- Carries the depth camera in the nose of an indoor robot and keeps its aim while a sprung bumper moves round it.
- Datum: centre of the camera's back face; x sideways, y rearward, z up.
- Camera: 90 wide, 25 high, 25 deep, 72 g. M3 threads 5 deep in its back at x = ±22.5, z = 0. Its plug leaves rearward at x = 35 and needs 13 mm.
- Support: two rails above, underside z = 22, with holes for M3 screws at x = ±62, y = −5. The screws come from above and reach 7 mm below the rails.
- The bumper's nose comes back as far as y = −14.
- Load: shocks of 3 g, about 2 N.
- 100 a year.

With 2 N to carry, stiffness of aim and the bumper's room decide the shape. In bent sheet the rail screws would stand 5 mm from a bend, with hardly room for a nut, so I sinter it in PA12 as one piece.

A plate 124 × 25 × 6 mm lies on the camera's back. Two 3.4 mm holes take M3 × 10 screws, which leaves 4 mm in the camera's 5 mm threads. A 13 mm hole lets the plug through.

At each end a column rises to the rail. It is 10 mm wide and reaches forward to y = −10, so the rail's screw at y = −5 has 3 mm of nylon round its 4 mm insert hole. The bumper's nose stops 4 mm short of it. The columns stand at x = 57 to 67, which leaves 12 mm beside the camera. The insert holes are 9 mm deep, so a screw reaching 7 mm does not bottom.

The part in FreeCAD (millimetres):

```python
"""Camera bracket."""

import FreeCAD as App
import Part
from FreeCAD import Vector

WALL = 3  # formed ABS covers
CLEAR = {2: 2.4, 2.5: 2.9, 3: 3.4, 4: 4.5, 5: 5.5, 6: 6.6}
SKIRT_Z1 = 191
BELT_Z1 = 229
EDGE_BAR = 10
NOSE_Z = SKIRT_Z1
DEPTH_CAMERA, DEPTH_Y, DEPTH_HOLES, DEPTH_PLUG, NOSE_POST = (90, 25, 25), -248, 22.5, 35, (62, -228)
DEPTH_BACK, DEPTH_WALL = DEPTH_Y + DEPTH_CAMERA[2], 6
UPPER_T = 3
UPPER_TOP = BELT_Z1 - WALL
UPPER_Z = UPPER_TOP - UPPER_T
EDGE_Z0 = UPPER_Z - EDGE_BAR
SIDES = (1, -1)
DOWN = Vector(0, 0, -1)
BACK = Vector(0, 1, 0)


def rod(d, start, way, length):
    return Part.makeCylinder(d / 2, length, Vector(*start), way)


def oblong(low, high, way, r):
    """A box from corner low to corner high, its edges along way rounded."""
    size = Vector(*high) - Vector(*low)
    box = Part.makeBox(size.x, size.y, size.z, Vector(*low))
    edges = [e for e in box.Edges if abs(e.tangentAt(e.FirstParameter).dot(way)) > 0.99]
    return box.makeFillet(r, edges)


def pairs(*spots):
    """Each spot (x, y) and its mirror image on the robot's right."""
    return [(s * x, y) for x, y in spots for s in SIDES]


def make_camera_bracket():
    """Hangs from the edge rails and holds the depth camera by its back.
    Drawn where it stands in the robot: the centre of the camera's back face is at (0, -223, 191)."""
    half = DEPTH_CAMERA[1] / 2
    plate = oblong((-NOSE_POST[0], DEPTH_BACK, NOSE_Z - half),
                   (NOSE_POST[0], DEPTH_BACK + DEPTH_WALL, NOSE_Z + half), BACK, 3)
    posts = [oblong((x - 5, y - 5, NOSE_Z - 8), (x + 5, DEPTH_BACK + DEPTH_WALL, EDGE_Z0), DOWN, 3)
             for x, y in pairs(NOSE_POST)]
    part = plate.multiFuse(posts).removeSplitter()

    holes = [rod(CLEAR[3], (s * DEPTH_HOLES, DEPTH_BACK, NOSE_Z), BACK, DEPTH_WALL) for s in SIDES]
    holes.append(rod(13, (DEPTH_PLUG, DEPTH_BACK, NOSE_Z), BACK, DEPTH_WALL))
    holes += [rod(4, (*spot, EDGE_Z0), DOWN, 9) for spot in pairs(NOSE_POST)]
    return part.cut(holes).removeSplitter()


result = make_camera_bracket()
Part.show(result)
```
